This is one of the two leaf springs that open a cuticle nipper; it sits on the left handle and works against a leaf on the right one.

Measure from the screw's axis at the pad: y toward the joint, x out of the pad. The pad is about 6 mm across, with an M2.5 thread and a 5 mm screw head. The handle is 6 to 7.5 mm wide along the spring, and its face curves up to x = 3.5 at y = -16.

At rest the leaves meet at x = 7.9, y = 31.7, with 104 degrees between them. The other leaf ends in two shoulders and a hooked tab, 1.5 mm wide and 0.5 mm thick, which has to stay caught here while it rocks. Your end is already held back 1.5 mm at rest, and closing pushes it 4 mm further toward the pad. I want 2 to 3 N between the leaves at rest and under 10 N closed.

It gets washed and steamed at 134 °C. Quantity: 100,000 a year.

The end is pushed back 5.5 mm in all on an arm of about 30 mm. At 0.5 mm thick the strain is 1.5 x 0.5 x 5.5 / 30² = 0.46 percent, just inside what hard 301 stainless strip stands. With a width of 6 mm, which fits the handle, the push when closed is about 8.5 N.

It is blanked, pierced and formed in a progressive die. A flat of 5.6 mm takes the screw head, round a 2.7 mm hole. From there a 37.5 mm radius turns the arm 24 degrees toward the meeting point, measured after springback. That is the free arm, and the program draws it so. At rest the other leaf holds it back to 20 degrees at a radius of 45 mm: a leaf formed to that shape would not push at all at rest, where 2 to 3 N are wanted. The free bend takes the same length of strip and puts the end 1.5 mm further out. The arm gives 1.3 N per mm across its length, and a straight line from the flat to its end leans 47 degrees from the middle line at rest, so the leaves push on each other with 1.3 x 1.5 / cos 47° = 2.9 N. Behind the screw the tail also bends out of the pad's plane, follows the rising handle and presses on it near y = -16.

The notch is 1.9 mm wide, which gives the tab 0.2 mm on each side, and 1.3 mm long, so that the tab can rock. The prongs beside it take the shoulders' thrust. A bridge of about 0.8 mm joins their ends, so the tab can't ride out. That is over one and a half thicknesses, enough for the punch.

CAD program (FreeCAD, mm):

```python
"""Notched leaf in its free shape, as formed. At rest the other leaf holds its arm back.

The origin is the nipper's pivot, and y runs toward the tips along the middle line of the shut nipper.
ON_SEAT is the screw's axis at the pad, from which the brief measures.
"""

from math import hypot, radians, sin, tan
import FreeCAD as App
import Part
from FreeCAD import Vector


def at(x, y, turn=0):
    """A place in the plane of the handles, turned about z."""
    return App.Placement(Vector(x, y, 0), App.Rotation(Vector(0, 0, 1), turn))


SWING = 16  # from open to shut
CHEEK_REAR = -8.7
CROTCH, SPLAY = (0.2, CHEEK_REAR), 24
SCREW_AT = 43.3
PAD = 0.6
LEAF_THICK = 0.5
LEAF_WIDTH, LEAF_HOLE = 6, 2.7
SEAT = 2.8  # flat on each side of the screw
ARM_R, ARM_BEND = 45, 20  # at rest
FREE_R, FREE_BEND = 37.5, 24  # as formed, after springback, from the same length of strip
TAIL_R, TAIL_BEND, TAIL = 18, 18, 8  # its end presses on the handle
PRONG = 1.8
NOTCH_WIDTH = 1.9
NOTCH_LENGTH = 1.3
TAIL_CORNER_R, LEAF_CORNER_R = 1.5, 0.25
ON_SHANK = at(*CROTCH, -SPLAY)  # y along the inner face toward the joint, x out of it
ON_SEAT = ON_SHANK * at(PAD, -SCREW_AT)
ON_TAIL = ON_SEAT * at(LEAF_THICK / 2 + TAIL_R, -SEAT, TAIL_BEND) * at(-TAIL_R, 0)
ON_REST_ARM = ON_SEAT * at(LEAF_THICK / 2 + ARM_R, SEAT, -ARM_BEND) * at(-ARM_R, 0)
ON_ARM = ON_SEAT * at(LEAF_THICK / 2 + FREE_R, SEAT, -FREE_BEND) * at(-FREE_R, 0)
HALF_VEE = radians(SPLAY + ARM_BEND + SWING / 2)
ARM = -(at(0, 0, -SWING / 2) * ON_REST_ARM).Base.x / sin(HALF_VEE)  # the leaves cross at rest
SHOULDER = LEAF_THICK / 2 * tan(HALF_VEE)  # from the crossing back to where the leaves touch
ON_SHOULDER = ON_ARM * at(0, ARM - SHOULDER)


def corners(strip, place):
    """The short edges through a strip at this place along it."""
    x, y = place.Base.x, place.Base.y
    return [
        e
        for e in strip.Edges
        if abs(e.Length - LEAF_THICK) < 0.01
        and hypot(e.CenterOfMass.x - x, e.CenterOfMass.y - y) < 0.01
    ]


def side(x):
    """The points along one side of the strip, from the tail's end to the arm's."""
    mid_tail = ON_SEAT * at(LEAF_THICK / 2 + TAIL_R, -SEAT, TAIL_BEND / 2)
    mid_arm = ON_SEAT * at(LEAF_THICK / 2 + FREE_R, SEAT, -FREE_BEND / 2)
    places = [
        ON_TAIL * at(x, -TAIL),
        ON_TAIL * at(x, 0),
        mid_tail * at(x - TAIL_R, 0),
        ON_SEAT * at(LEAF_THICK / 2 + x, -SEAT),
        ON_SEAT * at(LEAF_THICK / 2 + x, SEAT),
        mid_arm * at(x - FREE_R, 0),
        ON_ARM * at(x, 0),
        ON_ARM * at(x, ARM + PRONG),
    ]
    return [place.Base for place in places]


def side_edges(p):
    """The lines and bends through the points of one side, in their order."""
    return [
        Part.LineSegment(p[0], p[1]).toShape(),
        Part.Arc(p[1], p[2], p[3]).toShape(),
        Part.LineSegment(p[3], p[4]).toShape(),
        Part.Arc(p[4], p[5], p[6]).toShape(),
        Part.LineSegment(p[6], p[7]).toShape(),
    ]


# A strip that lies on the left handle, from its tail over the screw to the crossing
near, far = side(-LEAF_THICK / 2), side(LEAF_THICK / 2)
arm_end = Part.LineSegment(near[-1], far[-1]).toShape()
tail_end = Part.LineSegment(far[0], near[0]).toShape()
outline = Part.Wire(side_edges(near) + [arm_end] + side_edges(far[::-1]) + [tail_end])
strip = (
    Part.Face(outline)
    .translated(Vector(0, 0, -LEAF_WIDTH / 2))
    .extrude(Vector(0, 0, LEAF_WIDTH))
)
screw_hole = Part.makeCylinder(
    LEAF_HOLE / 2, 4 * LEAF_THICK, Vector(-2 * LEAF_THICK, 0, 0), Vector(1, 0, 0)
)
screw_hole.Placement = ON_SEAT
strip = strip.cut(screw_hole)
strip = strip.makeFillet(TAIL_CORNER_R, corners(strip, ON_TAIL * at(0, -TAIL)))

notch = Part.makeBox(
    2 * LEAF_THICK, NOTCH_LENGTH, NOTCH_WIDTH, Vector(-LEAF_THICK, 0, -NOTCH_WIDTH / 2)
)
notch = notch.makeFillet(
    LEAF_CORNER_R, [e for e in notch.Edges if abs(e.Length - 2 * LEAF_THICK) < 0.01]
)
notch.Placement = ON_SHOULDER
part = strip.cut(notch)
part = part.makeFillet(LEAF_CORNER_R, corners(part, ON_ARM * at(0, ARM + PRONG)))

result = part
Part.show(result)
```
